A turntable's worm has two slightly different leads, so moving it along its axis changes the play in the mesh. This part holds the worm's locating bearings in an iron gear case and lets them be moved. Measure from the machined case face, on the worm's axis.

- Case: bore 46 mm, 46 deep, then a 33 mm tunnel. The face is 68 across, with four M5 threads on a 57 mm circle.
- Bearings: two 30203 (17 x 40 x 13.25) side by side, their inner end 38 mm inside the face.
- Setting: loose half-ring shims, 2.5 mm thick, lie on the face under this part and are ground thinner to move it inward.
- A cap enters from outside, presses on the outer rings and uses the same four threads.
- The worm, 27.5 mm over its thread, goes in through this part.
- Thrust: 2.7 kN either way, in grease.
- 30 a year.

The bearings must move as one unit, so they sit in a flanged sleeve that slides in the case. It is turned from C45, which expands much like the bearings and the iron case.

The outside is 45.98 mm, 0.02 under the bore, so it slides without rocking. It is 44.5 mm long under the flange. With 2.5 mm of shims it reaches 42 mm into the case and leaves 4 mm of room, more than the shims can give up.

The 40 mm bearing seat leaves a wall of 3 mm. It ends at a lip 4 mm thick with a 33 mm hole, which the worm passes with 2.75 mm all round. At 2.7 kN the lip's shear is 2,700 / (π × 40 × 4) = 5.4 MPa.

The flange is 68 across and 6 thick. Its four 5.5 mm holes let the cap's screws clamp cap, sleeve and shims together. The seat is open to the outside, so bearings and cap go in from there.

The model, in FreeCAD:

```python
"""Worm sleeve. z = 0 is the underside of the flange, 2.5 mm outside the case face with unground shims; z points out of the case."""

import math
import FreeCAD as App
import Part
from FreeCAD import Vector

CLEARANCE = {3: 3.4, 4: 4.5, 5: 5.5, 6: 6.6, 8: 9, 10: 11}
LEAD_IN = 0.5
BOSS_D = 68
BOSS_END = (-104, 128)
WORM_TUNNEL = 33
TAPER = (17, 40, 13.25)
TAPER_X = -66
CAP_PCD = 57
SLEEVE_D = 46
SLEEVE_LIP = 4
SLEEVE_FLANGE_T = 6
BACKLASH_SHIM_T = 2.5
SLEEVE_L = TAPER_X + SLEEVE_LIP - BOSS_END[0] + BACKLASH_SHIM_T
WORM_SLEEVE = ([(SLEEVE_D - 0.02, -SLEEVE_L, 0), (BOSS_D, 0, SLEEVE_FLANGE_T)], [(WORM_TUNNEL, -SLEEVE_L, SLEEVE_LIP - SLEEVE_L), (TAPER[1], SLEEVE_LIP - SLEEVE_L, SLEEVE_FLANGE_T)])


def ring(pcd, angles):
    return [Vector(pcd / 2 * math.cos(math.radians(a)), pcd / 2 * math.sin(math.radians(a)), 0) for a in angles]


def evenly(count, first=0):
    return [first + 360 * k / count for k in range(count)]


CAP_BOLTS = ring(CAP_PCD, evenly(4, 45))


def cleared(shape, spots, m, thickness):
    """Clearance holes through what lies on the tapped face."""
    return shape.cut([Part.makeCylinder(CLEARANCE[m] / 2, thickness, at) for at in spots])


def revolved(corners):
    points = [Vector(r, 0, z) for r, z in corners]
    face = Part.Face(Part.makePolygon(points + points[:1]))
    return face.revolve(Vector(0, 0, 0), Vector(0, 0, 1), 360)


def contour(steps, outside=True, lead=LEAD_IN):
    """(r, z) along a row of diameters, with a chamfer on each edge that stands out."""
    sense, points = 1 if outside else -1, []
    for k, (d, z0, z1) in enumerate(steps):
        rises = [sense * (d - steps[n][0]) / 2 if 0 <= n < len(steps) else lead for n in (k - 1, k + 1)]
        points += [(d / 2 - sense * lead, z0), (d / 2, z0 + lead)] if rises[0] >= lead else [(d / 2, z0)]
        points += [(d / 2, z1 - lead), (d / 2 - sense * lead, z1)] if rises[1] >= lead else [(d / 2, z1)]
    return points


def turned(outside, inside):
    return revolved(contour(outside) + contour(inside, False)[::-1])


sleeve = turned(*WORM_SLEEVE)
sleeve = cleared(sleeve, CAP_BOLTS, 5, SLEEVE_FLANGE_T)

result = sleeve
Part.show(result)
```
